Please design the wall between gearbox and motor in our 88 mm joint drive. It carries the front bearing of the rotor shaft.

Take the gearbox's rear face as zero and measure rearward. The housing's bore is 82.00 mm there. The bearing is 20 x 27 x 4 and lies from 1 to 5 mm. A spring behind the rotor pushes it lightly forward, so its outer ring needs a stop. The gearbox's turning input, 27 mm across, ends 0.5 mm ahead of zero. The motor's windings begin at 2.5 mm, between 58 and 78 mm diameter. The rotor is a cup whose mouth lies at 5 mm, open between 21.8 and 45 mm diameter.

The shaft runs at up to 3,700 rpm; output torque doesn't pass through this part. It works in a closed, greased can. We need 350 a year.

The part only has to hold a light rotor on centre, so it can be thin. I turn it from aluminium 7075.

The disc is 2 mm thick, which leaves 0.5 mm before the windings. That is too little for a 4 mm bearing, so a boss carries the seat rearward to 5 mm, level with the mouth of the rotor's cup. At 30 mm across it has a 1.5 mm wall and stays well inside the cup's opening.

The seat is turned to 27.04 mm, which leaves about 0.02 mm for retaining compound round the ring once the part is pressed in. Of the rim's 0.09 mm, the housing's 3 mm wall gives about 0.06 and the disc about 0.03, which closes the seat by about 0.02; a seat of 27.02 mm would have no room left. A lip 1 mm thick, with a 25 mm bore, stops the bearing against the spring.

The rim is 82.09 mm, a press fit of 0.09 in the housing. There is no room for screws between gearbox and windings, and the press fit also centres the bearing. A 0.4 mm chamfer leads it in.

The part in OpenSCAD (millimetres):

```openscad
// Front shield 88. z = 0 is the output flange's face; the gearbox's rear face lies at z = -32, and rearward is -z.

$fn = 192;

SHIELD_PRESS = 0.09;  // a bearing shield in its housing
BOND = 0.02;  // room for retaining compound round a bearing
SEAT_CLOSES = 0.02;  // the bearing's seat, as the shield is pressed in

wall = 1.5;  // of the rotor's cup, and of the bearing's boss that ends at its mouth

// Depths count back from the output flange's face.
ring = 82;  // reducer's outside; the bores for stator and rear shield are 1 and 2 larger
floor_depth = 13;  // depth of the reducer's seat
gear = 19;  // reducer's length
web = 2;  // bearing shields
ball = [20, 27, 4];  // rotor bearings: bore, outside, width

gear_end = floor_depth + gear;
front_ball = gear_end + 1 + ball[2];  // depth of the front rotor bearing's back

module front_shield_profile() {
    z = -gear_end;
    seat = (ball[1] + BOND + SEAT_CLOSES) / 2;
    rim = (ring + SHIELD_PRESS) / 2;
    rim_chamfer = 0.4;
    seat_chamfer = 0.3;

    polygon([
        [seat - 1, z],
        [rim - rim_chamfer, z],
        [rim, z - rim_chamfer],
        [rim, z - web],
        [seat + wall, z - web],
        [seat + wall, -front_ball],
        [seat + seat_chamfer, -front_ball],
        [seat, -front_ball + seat_chamfer],
        [seat, z - 1],
        [seat - 1, z - 1]
    ]);
}

rotate_extrude() front_shield_profile();
```
